Three identical 4 mm plugs make the contacts in a gel cell: two stand upright and one hangs. Distances run from the face on which the plug seats.
- Carry a bought lantern spring, 10 mm long, 3.5 mm bore, 3.8 mm over its end bands and 4.3 mm at its middle.
- Upright: enter a 4 mm socket, 19 mm deep, whose mouth is 12.3 to 12.5 mm out.
- Hanging: the spring's middle must meet a plate that lies 14 to 15.5 mm out; there is 26 mm of room.
- Fixing is M3 x 0.5. The upright ones use inserts that end 5.8 and 6.5 mm behind the face, in holes that bottom at 7.8 and 8.5 mm. The hanging one takes a nut that ends at 5.8 mm, and sits in a keyway 6.2 mm wide and 1 mm deep.
- Tightened to 0.15 N·m.
- 30,000 a year.

One post has to suit three seats, and the stud length decides whether it can. It must pass 6.5 mm to fill the deeper insert and stay short of 7.8 mm in the shallower hole, so it is 7 mm.

A 6 mm hexagon, 3 mm high, takes the spanner on the upright posts and the keyway on the hanging one. Beyond it the pin is 3.9 mm across and ends 22 mm from the seat. A waist of 3.5 mm, 10.2 mm long, holds the spring with its middle at 15 mm: inside the plate's thickness, and 2.5 mm or more inside the sockets. The shoulders stand just proud of the spring's end bands, so these don't catch, and the tip is bevelled to find the bore.

At 30,000 a year, cold heading C260 brass wastes little metal. The stud is extruded, the hexagon upset and the thread rolled. Only the waist is turned, since a die can't release it. The post is gilt for clean contact.

The model, in FreeCAD:

```python
"""Banana post."""

import math

import FreeCAD as App
import Part
from FreeCAD import Vector

PLUG_L = 19
PIN_D, WAIST_D, WAIST_L, TIP_L, TIP_BEVEL, HEX_AF, HEX_H = 3.9, 3.5, 10.2, 1.8, 1.4, 6, 3
STUD_D = 3
STUD_L = 7
NECK_D = 2.7
NECK_L = 1
LANTERN_Z = HEX_H + PLUG_L - TIP_L - WAIST_L

pin, waist, stud, top = PIN_D / 2, WAIST_D / 2, STUD_D / 2, HEX_H + PLUG_L

hex_r = HEX_AF / 2 / math.cos(math.pi / 6)
corners = [Vector(hex_r * math.cos(math.radians(a)), hex_r * math.sin(math.radians(a)), 0)
           for a in range(0, 360, 60)]
hexagon = Part.Face(Part.makePolygon(corners + corners[:1]))
post = hexagon.extrude(Vector(0, 0, HEX_H))

post = post.multiFuse([
    Part.makeCylinder(stud, STUD_L - NECK_L, Vector(0, 0, -STUD_L)),
    Part.makeCylinder(NECK_D / 2, NECK_L, Vector(0, 0, -NECK_L)),
    Part.makeCylinder(pin, LANTERN_Z - HEX_H, Vector(0, 0, HEX_H)),
    Part.makeCylinder(waist, WAIST_L, Vector(0, 0, LANTERN_Z)),
    Part.makeCylinder(pin, TIP_L - TIP_BEVEL, Vector(0, 0, top - TIP_L)),
    Part.makeCone(pin, pin - TIP_BEVEL, TIP_BEVEL, Vector(0, 0, top - TIP_BEVEL)),
])

result = post.removeSplitter()
Part.show(result)
```
